If a load drops off a rope balancer, this catch must stop the moving sheave block. It swings on the block's 8 mm pin, in a bush of 10 mm outside diameter and 8 mm length. Taking the pin as origin, with the direction of the run to be stopped as "ahead", a rack lies overhead: its lower edge is 14 mm up, with teeth 2 mm deep at 5 mm pitch in 5 mm plate, steep flanks facing the catch and backs sloping at 22°. At rest the catch lies on a 7 mm round stop, centred 24 mm ahead and 4.5 mm down. A track runs 13 mm below the pin. A balance weight is pinned to its side by two 3 mm pins, 17 and 25 mm ahead and 5 mm up. One catch alone may take a 7 kN blow.

A straight strut carries the blow from tooth to pin. The tip lies 38 mm ahead of the pin and 13 mm up, so it clears the rack by 1 mm at rest and is fully in after a turn of 3.9°. Because the tip is above the pin, the blow turns it further in. Its top slopes at 18°, which becomes 22° when tipped and matches the backs of the teeth.

Contact is about 1.5 mm deep and 5 mm wide, so 7 kN makes about 900 MPa. Wear steel of 450 HB, with a yield of about 1,200 MPa, bears that as delivered, without heat treatment. The catch's face still leans 4° from the upright flank when tipped, so its upper edge touches first, and edge and tooth are crushed by about 0.1 mm before the contact is that deep. Both are to be inspected after such a blow.

The strut is 8 mm thick and about 12 mm deep. Across a pin hole it keeps 75 mm², or roughly 100 MPa of direct stress. Near the tip the thrust runs about 6 mm off the strut's middle, and bending raises the stress to about 300 MPa. The 12 mm hub radius ends 1 mm above the track, which can support it under the blow. The outline is laser-cut, the bush's hole reamed, and 4 mm radii ease the inner corners.

The model, in build123d:

```python
"""Pawl."""

import math
from build123d import *

PAWL_T = 8
PAWL_HUB_R = 12
PAWL_BUSH = (8, 10, 8)
PAWL_TIP, PAWL_KNEE, PAWL_HEEL, PAWL_ROOT = (-38, 13), (-32, 11), (-36, -1), 4
WEIGHT_PIN, WEIGHT_PINS = (3, 10), ((-25, 5), (-17, 5))
Z = Vector(0, 0, 1)


def at(x, y, z, way=Z, side=None):
    """A place whose z points along way and whose x points along side."""
    return Location(Plane((x, y, z), x_dir=side, z_dir=way))


def polar(r, angle):
    return r * math.cos(math.radians(angle)), r * math.sin(math.radians(angle))


def boss(d, start, way, length, mode=Mode.ADD):
    with Locations(at(*start, way)):
        Cylinder(d / 2, length, align=(Align.CENTER, Align.CENTER, Align.MIN), mode=mode)


def hole(d, start, way, length):
    boss(d, start, way, length, Mode.SUBTRACT)


PAWL_RISE = math.degrees(math.asin(PAWL_HUB_R / math.hypot(*PAWL_KNEE)) - math.atan2(PAWL_KNEE[1], -PAWL_KNEE[0]))


def pawl_outline():
    """About the block's pin."""
    with BuildSketch() as s:
        Polygon(PAWL_TIP, PAWL_HEEL, (0, PAWL_HEEL[1]), (0, 0), polar(PAWL_HUB_R, 90 + PAWL_RISE), PAWL_KNEE, align=None)
        Circle(PAWL_HUB_R)
        for corner in (PAWL_KNEE, (-PAWL_HUB_R, PAWL_HEEL[1])):
            fillet(s.vertices().sort_by_distance(corner)[0], PAWL_ROOT)
    return s.sketch


with BuildPart() as pawl:
    extrude(pawl_outline(), PAWL_T, dir=Z)
    hole(PAWL_BUSH[1], (0, 0, 0), Z, PAWL_T)
    for p in WEIGHT_PINS:
        hole(WEIGHT_PIN[0], (*p, 0), Z, PAWL_T)

result = pawl.part
```
